The grip of a 220 V pipe welder hangs under a steel control box whose flat underside measures 102 × 45 mm and may reach 65 °C. From the centre of that face, M4 threads stand at x ±17, y ±13, and a cord bush projects 8 mm down, reaching 12 mm from the axis; the 6.8 mm mains cord runs on through the grip and leaves at its far end, where it is bent in every direction. A 60 N push acts 190.5 mm above the face, so 11.4 N·m must pass into a gloved hand; the plastic must be self-extinguishing, and 20,000 grips are needed a year.

Bending and warmth at the flange point to glass-filled nylon, PA6-GF30 V0, injection moulded as one hollow piece. The grip is 115 mm long and 30.5 mm across at the top, tapering 1° a side so that cavity and core release. Below the flange that leaves 111 mm for a large hand in a work glove, which is about 110 mm broad; a 95 mm grip would be some 20 mm too short.

With 2.4 mm walls the hollow is 25.7 mm wide at the top, which clears the bush by almost 1 mm. Just below the flange the stress is 11.7 N·m / 1,367 mm³ ≈ 8.6 MPa, low for this material.

The flange is 44 × 36 × 4 mm with four 4.5 mm holes. A small radius eases the corner where the grip meets it.

At the far end the cord passes a 7.6 mm throat that opens as a bell of 10.5 mm radius, about one and a half cord diameters. The cord follows that curve until it is bent by about 50°; beyond that, only a 1 mm radius rounds the lip. The core runs round the bell to keep the wall there from becoming a thick lump. The throat's upper edge, inside the grip, is rounded by 0.5 mm, because the cord rubs on it as it swings and a sharp corner would cut into the jacket. The core forms this round and meets the bell's pin just below it; that joint must be kept free of flash.

The part in build123d (millimetres):

```python
"""Handle."""

from math import radians, sqrt, tan
from build123d import *

M4_CLEAR = 4.5
HANDLE_L, HANDLE_D, HANDLE_WALL, HANDLE_DRAFT = 115, 30.5, 2.4, 1  # a large gloved hand, 110 broad, fits below the flange
NOSE_L, NOSE_D = 20, 21
FLANGE_W, FLANGE_D, FLANGE_T, FLANGE_R = 44, 36, 4, 5
HANDLE_SCREWS = [(x, y) for x in (-17, 17) for y in (-13, 13)]
MOUTH_D, MOUTH_R, MOUTH_L = 7.6, 10.5, 8.5  # a bell mouth of 1.5 cord diameters' radius eases the cord's bend
THROAT_EDGE = 0.5  # rounds the throat's upper edge, on which the cord rubs

neck = HANDLE_D / 2
waist, waist_z = neck - (HANDLE_L - NOSE_L) * tan(radians(HANDLE_DRAFT)), NOSE_L - HANDLE_L
throat, floor = MOUTH_L - HANDLE_L, HANDLE_WALL - HANDLE_L
lip = MOUTH_D / 2 + MOUTH_R - sqrt(MOUTH_R ** 2 - MOUTH_L ** 2)
with BuildPart() as handle:
    with BuildSketch(Plane.XZ) as section:
        with BuildLine():
            side = Line((neck, 0), (waist, waist_z))
            nose = TangentArc(side @ 1, (NOSE_D / 2, -HANDLE_L), tangent=side % 1)
            mouth = TangentArc((MOUTH_D / 2, throat), (lip, -HANDLE_L), tangent=(0, -1))
            Line(nose @ 1, mouth @ 1)
            Polyline(mouth @ 0, (0, throat), (0, 0), side @ 0)
        make_face()
        fillet(section.vertices().group_by(Axis.Y)[0], 1)
    revolve()
    with BuildSketch():
        RectangleRounded(FLANGE_W, FLANGE_D, FLANGE_R)
    extrude(amount=-FLANGE_T, taper=1)
    fillet(handle.edges().filter_by(GeomType.CIRCLE).filter_by(lambda e: e.is_closed and abs(e.center().Z + FLANGE_T) < 0.01), 0.8)
    with BuildSketch(Plane.XZ) as room:  # cored round the mouth
        with BuildLine():
            side = Line((neck - HANDLE_WALL, 0), (waist - HANDLE_WALL, waist_z))
            nose = TangentArc(side @ 1, (NOSE_D / 2 - HANDLE_WALL / 2, floor), tangent=side % 1)
            Polyline(nose @ 1, (lip, floor), (MOUTH_D / 2 + HANDLE_WALL / 2, throat), (0, throat), (0, 0), side @ 0)
        make_face()
        fillet(room.vertices().group_by(Axis.Y)[0], 0.6)
    revolve(mode=Mode.SUBTRACT)
    fillet(handle.edges().filter_by(GeomType.CIRCLE).filter_by_position(Axis.Z, throat - 0.01, throat + 0.01).sort_by(SortBy.RADIUS)[0], THROAT_EDGE)
    with Locations(*HANDLE_SCREWS):
        Hole(M4_CLEAR / 2, FLANGE_T)

result = handle.part
```
